To tension a flipper's belt, its tip pulley slides outward on two cheeks. Each cheek is 3 mm thick, and their outer faces are 60 mm apart, running against the flipper's plates. This part joins the cheeks 50 mm behind the pulley's axle and takes the push of an M6 tension screw, which meets it midway between them, square to its length.

The cheeks have 7.98 mm bores for it and must stay parallel. The belt's pull puts up to 680 N on the screw. The screw turns against the part while it is being set, and its end mustn't wander off. Nothing may stand beyond the cheeks. Dry, dusty use; four a year.

This is a short beam pressed at its middle. I turn it from 12 mm bright 6061 bar, so the middle needs no cutting except for one flat.

Each end is a pin of 8.005 mm, 0.025 mm over the cheek's bore, pressed in flush. The 12 mm middle is 54 mm long, and its shoulders hold the cheeks parallel at the right distance.

With supports 57 mm apart, 680 N gives 680 × 57 / 4 = 9,700 N mm. The section at the flat has about 150 mm³, so the stress is 65 MPa, low for this alloy.

The flat is 1 mm deep and 12 mm wide. It gives the M6 screw a square face to turn on, and the steps at its ends stop the screw from walking sideways.

The model, in CadQuery:

```python
"""Bridge."""

import cadquery as cq

FLIPPER_W = 66
LEAD_IN = 0.5
K5 = 0.005
FLIPPER_T = 3
FLIPPER_INSIDE = FLIPPER_W - 2 * FLIPPER_T
BRIDGE_D = 12
BRIDGE_PIN_D = 8
BRIDGE_FLAT = 5
BRIDGE_FLAT_W = 12


def pin_blank(end_d, middle_d, middle_l):
    pin = cq.Workplane("XY").cylinder(FLIPPER_INSIDE, (end_d + K5) / 2).faces("|Z").edges().chamfer(LEAD_IN)
    return pin.union(cq.Workplane("XY").cylinder(middle_l, middle_d / 2))


def bridge_blank():
    return pin_blank(BRIDGE_PIN_D, BRIDGE_D, FLIPPER_INSIDE - 2 * FLIPPER_T)


bridge = bridge_blank().cut(
    cq.Workplane("XY")
    .box(BRIDGE_D, BRIDGE_D, BRIDGE_FLAT_W)
    .translate((-BRIDGE_FLAT - BRIDGE_D / 2, 0, 0))  # the tension screw bears here
)

result = bridge
```
